The deck closes the ABS hull of a 700 mm model racing catamaran and carries its cockpits and hatch. 1,500 a year; fresh water and spray.

Datum: x forward from the transom, y from the centre line, z above the keels (mm).
- Hull rim: top at z 58.3; outer face at y ±119.1 from x 130 to 380, narrowing to bow points at x 698, y ±60.
- The seam may leave the deck 1.75 off its place at the transom.
- Transom: two M3 bolts at y ±8.5, z 67.5; two 1.5 mm steering rods at y ±15.7, z 77.2, each swaying 4.3 in all.
- Cockpit fairings, 68 wide, stand at z 84, centred on y ±76.
- A flush hatch, x 34 to 318, stacks 3.9 high with its compressed seal. A battery 160 x 47 x 25 passes through it.
- Hatch fastening: two M3 screws pass the recess floor at (42.5, ±22). A beam 10 wide, glued under that floor, crosses the opening at x 120; its two 2 mm pins stand in the floor at y ±34.75.
- Fittings: M12 switch at (195, 76), 8 mm bung at (195, -76), aerial grommet for a 5 mm hole at (41, -76).

The deck is a large, thin, watertight skin, and I glue it to the ABS hull. I thermoform it in ABS with a 1.1 mm wall and rout the openings.

The skirt hangs over the hull's rim down to z 54, a 4.3 mm overlap. It stands 0.4 mm off the rim and flares by 5°, so it leads itself on and leaves a gap for cement.

The hatch recess is 3.9 mm deep, which brings the hatch flush. Its floor leaves a land 8 mm wide at the sides and 12.5 mm at the ends for the seal. The opening inside it is 259 mm long and 63 to 90 mm wide. In front of the beam 180.5 mm of that length stays free, so the battery passes.

The transom holes absorb the seam's error. The bolts get 3 + 2 × 1.75 = 6.5 mm, and the rods 1.5 + 4.3 + 3.5 = 9.3 mm. Three ribs, 2.5 mm high, stiffen the foredeck and fade out by x 570.

The part in FreeCAD (millimetres):

```python
"""Deck."""

import math
import FreeCAD as App
import Part
from FreeCAD import Vector

SKIN = 1.1                            # wall of the formed shells
GLUE = 0.1                            # bond line
SEAM_Z, RIM_Z = 54, 58.4              # lower edge of the deck's skirt, and the deck's seat, a bond line above the hull's rim
TRANSOM_X, NOTCH_X, NOTCH_Y = 2, 12, 26
DECK_NOTCH = 0.25                     # the deck's notch lies this much further forward than the hull's
HALF_BEAM, TRANSOM_HALF_BEAM, TAPER_X = 118, 115.5, 130
BOW_START, BOW_END, BOW_Y, BOW_R = 380, 696, 60, 1.5
WING_END, TUNNEL_Y = 580, 55.9        # leading edge of the wing deck, inner side of the bows
CORNER_R = 4.2
SET_IN = 0.4                          # the walls stand this far inside the rim
DECK_RAKE = 0.28
SEAM_DRAFT = 1.5                      # degrees, on the notch
SEAM_GAP, SKIRT_DRAFT = 0.4, 5        # the skirt stands off the rim and flares, so that it leads the hull in; cement fills the gap
SEAM_FLOAT = 1.75                     # how far the deck may sit off its place on the hull, at the transom's bolts
DECK_Z = 84                           # top of the deck
SHEER_Y, DECK_EDGE = 110.5, 2
RIB_Y, RIB_HEIGHT, RIB_TOP, RIB_FOOT, RIB_FADE = 30, 2.5, 1.5, 4, (470, 570)
CREST_Y, CREST_HEIGHT, CREST_RAMP = 68, 3.5, (392, 410)
HATCH_X, HATCH_WAIST, HATCH_HALF_WIDTH = (34, 318), 39.5, 53
HATCH_FLARE = (190, 245)              # it widens between these, along the coamings
LAND = 8
END_LAND = 12.5
RECESS_R = (2, 1.3)                   # under and on the land, at its wall
LINER = 0.8
HATCH_FOAM = 2
LAND_Z = DECK_Z - SKIN - LINER - HATCH_FOAM
OPENING_X = (HATCH_X[0] + END_LAND, HATCH_X[1] - END_LAND)
STOP_X, BEAM_X, HATCH_SCREW_Y = 42.5, 120, 22
FAIRING_Y = 76
AERIAL_X = 41
AERIAL_SOCKET_HOLE = 5
BOLT_Y, BOLT_Z = 8.5, 67.5
ROD_D = 1.5
ROD_Z = 77.2
ROD_SWAY, ROD_HOLE_Y = 4.3, 15.7      # the rods' travel across the transom from helm to helm, and its middle
ROD_HOLE = ROD_D + ROD_SWAY + 2 * SEAM_FLOAT          # it clears the rod wherever the seam sets the deck
SWITCH_AT = (195, FAIRING_Y)
SWITCH_BUSH = 12
BUNG_AT, BUNG_D = (SWITCH_AT[0], -FAIRING_Y), 8       # in the starboard cockpit's floor: turned over, the hull runs dry there
BEAM_POST = (HATCH_WAIST - LAND - 0.5, HATCH_WAIST - 1)
BEAM_PIN_D = 2
BEAM_PIN_Y = sum(BEAM_POST) / 2


def clamp(v):
    return min(max(v, 0), 1)


def both_sides(half):
    """A symmetric outline from its port half, which starts on the centre line."""
    return half + [(-y, z) for y, z in reversed(half) if y]


def eased(points, setbacks):
    """A closed wire through points, with each corner rounded over its setback."""
    ends = []
    for i, (p, back) in enumerate(zip(points, setbacks)):
        before, after = points[i - 1] - p, points[(i + 1) % len(points)] - p
        ends.append([p + leg * min(back / leg.Length, 0.45) for leg in (before, after)])
    edges = []
    for i, (p, (a, b)) in enumerate(zip(points, ends)):
        curve = Part.BezierCurve()
        curve.setPoles([a, p, b])
        edges += [curve.toShape(), Part.makeLine(b, ends[(i + 1) % len(points)][0])]
    return Part.Wire(edges)


def rounded(points, radii):
    """The edges of a closed polygon, with each corner rounded to its radius; the closing line comes last."""
    bends = []
    for i, (p, r) in enumerate(zip(points, radii)):
        u, v = (points[i - 1] - p).normalize(), (points[(i + 1) % len(points)] - p).normalize()
        half = u.getAngle(v) / 2
        back = r / math.tan(half)
        bends.append((p + u * back, p + (u + v).normalize() * (r / math.sin(half) - r), p + v * back))
    edges = []
    for i, (bend, r) in enumerate(zip(bends, radii)):
        if r:
            edges.append(Part.Arc(*bend).toShape())
        edges.append(Part.makeLine(bend[2], bends[(i + 1) % len(bends)][0]))
    return edges


def frame(lines, x, grow, at=None, radius=1.8):
    """The section of a shell at station x, grown from its moulded lines by the skin, with its corners rounded."""
    here, aft, ahead = ([Vector(0, *p) for p in both_sides(lines(x + step))] for step in (0, -0.1, 0.1))
    hand = math.copysign(1, sum(a.cross(b).x for a, b in zip(here, here[1:] + here[:1])))
    points, setbacks = [], []
    for i, p in enumerate(here):
        u, v = (p - here[i - 1]).normalize(), (here[(i + 1) % len(here)] - p).normalize()
        mitre = Vector(0, u.z + v.z, -u.y - v.y) * (hand / (1 + u.dot(v)))
        slope = min(abs((ahead[i] - aft[i]).dot(mitre) / mitre.Length) / 0.2, 0.5)
        turn = hand * math.atan2(u.cross(v).x, u.dot(v))
        points.append(Vector(x if at is None else at, 0, 0) + p + mitre * (grow * math.hypot(1, slope)))
        setbacks.append(0.3 + (radius + (grow if turn > 0 else SKIN - grow)) * abs(math.tan(turn / 2)))
    return eased(points, setbacks)


def planked(*runs):
    """One solid from runs of frames; a run of two frames is straight, a longer one is faired."""
    faces = [Part.Face(runs[0][0]), Part.Face(runs[-1][-1])]
    for run in runs:
        straight = len(run) == 2
        for f in Part.makeLoft(list(run), False, straight, False, 8).Faces:
            # flat planks become true planes, so that they join up
            faces.append(Part.Face(f.OuterWire) if straight and f.findPlane() else f)
    skin = Part.makeCompound(faces)
    skin.sewShape()
    solid = Part.Solid(skin.Shells[0])
    if not solid.isValid():
        solid.fix(1e-7, 1e-7, 1e-3)
    return solid.removeSplitter()


def stations(first, last, count):
    return [first + (last - first) * i / (count - 1) for i in range(count)]


BOW_ARC = ((BOW_END - BOW_START) ** 2 + (HALF_BEAM - BOW_Y - BOW_R) ** 2) / (2 * (HALF_BEAM - BOW_Y - BOW_R))


def side(x):
    """Half breadth inside the hull's rim."""
    if x <= BOW_START:
        return HALF_BEAM - (HALF_BEAM - TRANSOM_HALF_BEAM) * max(TAPER_X - x, 0) / (TAPER_X - TRANSOM_X)
    return HALF_BEAM - BOW_ARC + math.sqrt(BOW_ARC ** 2 - (x - BOW_START) ** 2)


def bow_run(x):
    """How far x lies along the bow and along the wing's nose, and the share of the beam that is lost there."""
    along = max(x - BOW_START, 0)
    lost = (HALF_BEAM - side(x)) / (HALF_BEAM - BOW_Y - BOW_R) if along else 0
    return along / (BOW_END - BOW_START), along / (WING_END - 2 - BOW_START), lost


def rim(grow, z0, z1, draft, bevel=0):
    """The plan of the seam, grown outward at the rim's height, between z0 and z1. A positive draft opens upward; bevel breaks its top edge."""
    turn = math.asin((BOW_END - BOW_START) / BOW_ARC)
    flip = lambda p: Vector(p.x, -p.y, p.z)
    plans = []
    for z, less in sorted({(z0, 0), (z1 - bevel, 0), (z1, bevel)}):
        out = grow - less + (z - RIM_Z) * math.tan(math.radians(draft))
        arc = [Vector(BOW_START + (BOW_ARC + out) * math.sin(a), HALF_BEAM - BOW_ARC + (BOW_ARC + out) * math.cos(a), z) for a in (0, turn / 2, turn)]
        notch, transom, wing = NOTCH_X - out, TRANSOM_X - out, WING_END + out
        inner, tip = Vector(BOW_END, BOW_Y - BOW_R - out, z), Vector(BOW_END + SKIN + out, BOW_Y, z)
        port = [Vector(notch, NOTCH_Y - out, z), Vector(transom, NOTCH_Y - out, z), Vector(transom, TRANSOM_HALF_BEAM + out, z), Vector(TAPER_X, HALF_BEAM + out, z), arc[0]]
        corner, edge = CORNER_R - out, max(1 + out, 1.7)
        radii = [corner, edge, edge, 0, 0]
        nose = Vector(wing, TUNNEL_Y - out, z)
        edges = rounded([flip(p) for p in reversed(port)] + port, radii[::-1] + radii)[:-1]
        edges += [Part.Arc(*arc).toShape(), Part.Arc(arc[2], tip, inner).toShape()]
        edges += rounded([inner, nose, flip(nose), flip(inner)], [0, corner, corner, 0])[:-1]
        edges += [Part.Arc(flip(inner), flip(tip), flip(arc[2])).toShape(), Part.Arc(*[flip(p) for p in reversed(arc)]).toShape()]
        plans.append(Part.Wire(edges))
    return Part.makeLoft(plans, True, True)


def astern(grow, z0, z1):
    """What lies behind a raked transom, and in its notch."""
    x = lambda z: TRANSOM_X + SET_IN - grow + DECK_RAKE * (z - RIM_Z)
    y = HALF_BEAM + 10
    outline = [(-30, z0), (x(z0), z0), (x(z1), z1), (-30, z1), (-30, z0)]
    room = Part.Face(Part.makePolygon([Vector(px, -y, pz) for px, pz in outline])).extrude(Vector(0, 2 * y, 0))
    plans = []
    for z in (z0, z1):
        out = SET_IN - grow + math.tan(math.radians(SEAM_DRAFT)) * (z - RIM_Z)
        front, half = NOTCH_X + DECK_NOTCH + out, NOTCH_Y + out
        corners = [Vector(front - 30, -half, z), Vector(front, -half, z), Vector(front, half, z), Vector(front - 30, half, z)]
        plans.append(Part.Wire(rounded(corners, [CORNER_R + out] * 4)))
    return room.fuse(Part.makeLoft(plans, True, True)).removeSplitter()


def deck_lines(x):
    t, wing, lost = bow_run(x)
    top, foot, wall = DECK_Z - SKIN, RIM_Z - 1, side(x) - SET_IN
    centre = top - (top - foot + 1) * min(wing, 1) ** 2.6
    fade = 1 - clamp((x - RIB_FADE[0]) / (RIB_FADE[1] - RIB_FADE[0]))
    rib = centre + RIB_HEIGHT * fade * fade * (3 - 2 * fade)
    crest_y, wide = CREST_Y + (BOW_Y - CREST_Y) * lost, 1 - 0.9 * lost
    crest, sheer = top - (top - RIM_Z - 0.6) * t ** 2.3, top - (top - RIM_Z - 0.3) * t ** 2.15
    ridge = crest + CREST_HEIGHT * clamp((x - CREST_RAMP[0]) / (CREST_RAMP[1] - CREST_RAMP[0])) * (1 - 0.95 * t * t)
    inner = TUNNEL_Y + SET_IN + (BOW_Y - BOW_R - TUNNEL_Y) * clamp((x - WING_END + 2) / (BOW_END - WING_END + 2))
    return [(0, rib), (RIB_TOP, rib), (RIB_FOOT, centre), (RIB_Y - RIB_FOOT, centre), (RIB_Y - RIB_TOP, rib), (RIB_Y + RIB_TOP, rib), (RIB_Y + RIB_FOOT, centre),
            (inner, centre), (crest_y - 6 * wide, crest), (crest_y - 2 * wide, ridge), (crest_y + 2 * wide, ridge), (crest_y + 6 * wide, crest),
            (SHEER_Y + (BOW_Y + 0.85 - SHEER_Y) * lost, sheer), (wall, foot), (wall, 40)]


def deck_crown(grow):
    """The deck's faired surface with its ribs and crests, before the hatch is let in."""
    at = lambda x: frame(deck_lines, x, grow, x + grow * (x == BOW_END))
    straight = [at(x) for x in (-8, TAPER_X, BOW_START, *CREST_RAMP)]
    wing, bows = [at(x) for x in stations(CREST_RAMP[1], WING_END - 2, 9)], [at(x) for x in stations(WING_END - 2, BOW_END, 7)]
    return planked(*zip(straight, straight[1:]), wing, bows)


def hatch_outline(inset, ends=None):
    """The plan of the hatch recess, set in from its wall; ends are the x of other ends."""
    aft, front = ends or (HATCH_X[0] + inset, HATCH_X[1] - inset)
    half = [(aft, HATCH_WAIST - inset), (HATCH_FLARE[0] + inset / 8, HATCH_WAIST - inset), (HATCH_FLARE[1] + inset / 8, HATCH_HALF_WIDTH - inset), (front, HATCH_HALF_WIDTH - inset)]
    points = [Vector(x, -y, 0) for x, y in half] + [Vector(x, y, 0) for x, y in reversed(half)]
    return Part.Face(Part.Wire(rounded(points, [max(4 - inset, 3.5)] * len(points))))


def prism(face, z0, z1):
    return face.translated(Vector(0, 0, z0)).extrude(Vector(0, 0, z1 - z0))


def deck_body(grow):
    """The deck as a solid: grow 0 is its inside, SKIN its outside."""
    body = deck_crown(grow).cut(astern(grow, 30, 100)).removeSplitter()
    if grow:                                                 # outside, the sheet rounds over the tool's edges
        body = body.makeFillet(DECK_EDGE, [e for e in body.Edges if e.BoundBox.XMax < NOTCH_X + 5 and e.BoundBox.ZMax > RIM_Z])
    body = body.cut(Part.makeBox(800, 300, RIM_Z + grow - 0.4, Vector(-50, -150, 0)))
    body = body.fuse(rim(SKIN + SEAM_GAP + grow, SEAM_Z - SKIN + grow, RIM_Z + grow, -SKIRT_DRAFT, grow / 2)).removeSplitter()
    floor = LAND_Z - SKIN + grow
    recess = prism(hatch_outline(grow - SKIN), floor, 100)
    recess = recess.makeFillet(RECESS_R[bool(grow)], [e for e in recess.Edges if e.BoundBox.ZMax < floor + 0.1])
    body = body.cut(recess).removeSplitter()
    if grow:                                                 # the brink of the recess, over the ribs too
        brink = []
        for e in body.Edges:
            box = e.BoundBox
            if (box.ZMin > DECK_Z - 0.1 and box.XMin > HATCH_X[0] - 0.1 and box.XMax < HATCH_X[1] + 0.1
                    and max(-box.YMin, box.YMax) < HATCH_HALF_WIDTH + 0.1):
                brink.append(e)
        body = body.makeFillet(DECK_EDGE, brink)
    return body


def drill(place, axis, d, reach=2.5):
    """A hole through a wall, at a place on its axis."""
    return Part.makeCylinder(d / 2, 2 * reach, place - axis * reach, axis)


AFT, UP = Vector(-1, 0, 0), Vector(0, 0, 1)
BOLT_X = NOTCH_X + DECK_NOTCH + SET_IN - SKIN + math.tan(math.radians(SEAM_DRAFT)) * (BOLT_Z - RIM_Z)
DECK_HOLES = [*((Vector(BOLT_X, way * BOLT_Y, BOLT_Z), AFT, 3 + 2 * SEAM_FLOAT) for way in (1, -1)),
              *((Vector(NOTCH_X + 0.4, way * ROD_HOLE_Y, ROD_Z), AFT, ROD_HOLE) for way in (1, -1)),
              *((Vector(STOP_X, way * HATCH_SCREW_Y, LAND_Z), UP, 3 + 2 * GLUE) for way in (1, -1)),
              *((Vector(BEAM_X, way * BEAM_PIN_Y, LAND_Z), UP, BEAM_PIN_D + GLUE) for way in (1, -1)),
              (Vector(AERIAL_X, -FAIRING_Y, DECK_Z), UP, AERIAL_SOCKET_HOLE),
              (Vector(*SWITCH_AT, DECK_Z), UP, SWITCH_BUSH + 0.2), (Vector(*BUNG_AT, DECK_Z), UP, BUNG_D)]

deck = deck_body(SKIN).cut(deck_body(0)).removeSplitter()
deck = deck.cut([prism(hatch_outline(LAND, OPENING_X), LAND_Z - 3, LAND_Z + 1), *(drill(*hole) for hole in DECK_HOLES)]).removeSplitter()

result = deck
Part.show(result)
```
